Each drive needs a small factory code on the underside of its base, to be read by a camera on the line and again if the drive comes back years later. The code is 7 mm square and wants 0.7 mm of blank border.

It goes into a panel sunk 0.3 mm into the black, painted casting. An L-shaped rib, 0.2 mm high, marks the place. From the rib's inner corner, one leg runs 9.7 mm to the left and the other 8.3 mm down. The panel's left wall is 12.6 mm from that corner; downward there is plenty of room.

The label must not stand above the rib, since drives slide over benches and trays. The case gets warm, and the label has to stay on for at least five years. We use one per drive, 2,000,000 a year.

Code and border need 8.4 mm, so the label is 8.6 mm high. It is 10.2 mm wide, which leaves a plain strip beside the code for picking it up.

White PET film gives the camera contrast against the black casting, and unlike paper it stands warmth and rubbing. With adhesive it is 0.1 mm thick: half the rib's height, so it stays out of reach of a bench or tray.

Placed 0.5 to 0.6 mm from the rib's two legs, it still has about 1.7 mm to the panel's left wall, enough for a quick placement by eye or machine. The corners are rounded by 0.8 mm, because square corners are where a label starts to peel. A steel-rule die cuts the outline.

The part in FreeCAD (millimetres):

```python
"""Base label."""

import FreeCAD as App
import Part
from FreeCAD import Vector

FILM_T = 0.1
BASE_LABEL = (10.2, 8.6, 0.8)

w, h, r = BASE_LABEL
t = FILM_T

label = Part.makeBox(w, h, t, Vector(-w / 2, -h / 2, 0))
upright = [
    e for e in label.Edges
    if abs(e.Vertexes[0].Z - e.Vertexes[-1].Z) > t / 2
]
result = label.makeFillet(r, upright)

Part.show(result)
```
